The rear edge of a plant rack's shelf hangs from a fixed rail and turns upward through 90° for folding. Three of these parts make the hinge.

- Rail and shelf rod are both 5 mm round steel, level and parallel, at the same height. Their axes are 5.5 mm apart, with the shelf rod in front.
- The part is fixed to the rail. Only the rear of the rail is open to a welding torch.
- The rail's frame and the shelf are coated separately, about 80 µm thick, and joined afterwards without welding. Bearing faces must be coated.
- About 0.5 mm of play must remain between the coats.
- A pot close to one hinge can put 50 N on it, downward.
- The shelf must not lift out.
- Use is outdoors, dry running; 120,000 a year.

The shelf rod arrives after coating, so the part must be open until then and closed cold. I use soft DC01 strip, 16 × 1.5 mm, cropped and formed open.

The strip starts with a short lip behind the rail, curves 45° round its underside and runs forward under the shelf rod. The lip seats the part on the rail and puts its edge where one bead from the rear reaches it. The strip then wraps the front of the rod and returns over the top.

When it is closed, the tip lands on top of the rail and ends 0.5 mm past the point of contact. The rail therefore sets the bore, at 5.8 mm, without a gauge. Four coats of 80 µm leave 0.5 mm of play.

The rod bears about 9.2 mm in front of the weld: 50 × 9.2 / 6 = 77 MPa, low even for soft strip.

The model, in FreeCAD:

```python
"""Shelf clip, closed. The origin is the middle of the lip's free end.

In place, +x points forward and 45 degrees down, +y forward and 45 degrees up.
"""

from math import atan2, cos, degrees, radians, sin
import FreeCAD as App
import Part
from FreeCAD import Vector

PLAY = 0.5                       # between a shelf's rear rod and its back rail
RAIL_D = 5
FRAME_D = 5
PIVOT_X = -(RAIL_D + FRAME_D) / 2 - PLAY
CLIP_W = 16
CLIP_T = 1.5
CLIP_BORE = FRAME_D + 0.8        # 0.5 of play between the coats
CLIP_LAP = 0.5
LIP_L, LIP_ANGLE = 2, 45
LIP_R = (RAIL_D + CLIP_T) / 2
CLIP_WRAP = 180 + 2 * degrees(atan2((CLIP_BORE - RAIL_D) / 2, -PIVOT_X))
CLIP = [LIP_L, (LIP_ANGLE, LIP_R), -PIVOT_X, (CLIP_WRAP, (CLIP_BORE + CLIP_T) / 2), CLIP_LAP - PIVOT_X]


def polar(length, angle):
    """A vector in the xy plane."""
    return Vector(length * cos(radians(angle)), length * sin(radians(angle)), 0)


def strip_side(steps, offset):
    """The edges and the end point of a strip's side, offset to the left of its centre line.

    The centre line runs in the xy plane, from the origin along +x.
    """
    edges, point, heading = [], Vector(0, offset, 0), 0
    for step in steps:
        if isinstance(step, tuple):
            angle, radius = step
            radius -= offset
            middle = point + polar(2 * radius * sin(radians(angle / 4)), heading + angle / 4)
            end = point + polar(2 * radius * sin(radians(angle / 2)), heading + angle / 2)
            edges.append(Part.Arc(point, middle, end).toShape())
            heading += angle
        else:
            end = point + polar(step, heading)
            edges.append(Part.LineSegment(point, end).toShape())
        point = end
    return edges, point


outer, outer_end = strip_side(CLIP, -CLIP_T / 2)
inner, inner_end = strip_side(CLIP, CLIP_T / 2)
tip = Part.LineSegment(outer_end, inner_end).toShape()
lip_end = Part.LineSegment(Vector(0, CLIP_T / 2, 0), Vector(0, -CLIP_T / 2, 0)).toShape()

profile = Part.Face(Part.Wire(outer + [tip] + inner[::-1] + [lip_end]))
profile.translate(Vector(0, 0, -CLIP_W / 2))
result = profile.extrude(Vector(0, 0, CLIP_W))
Part.show(result)
```
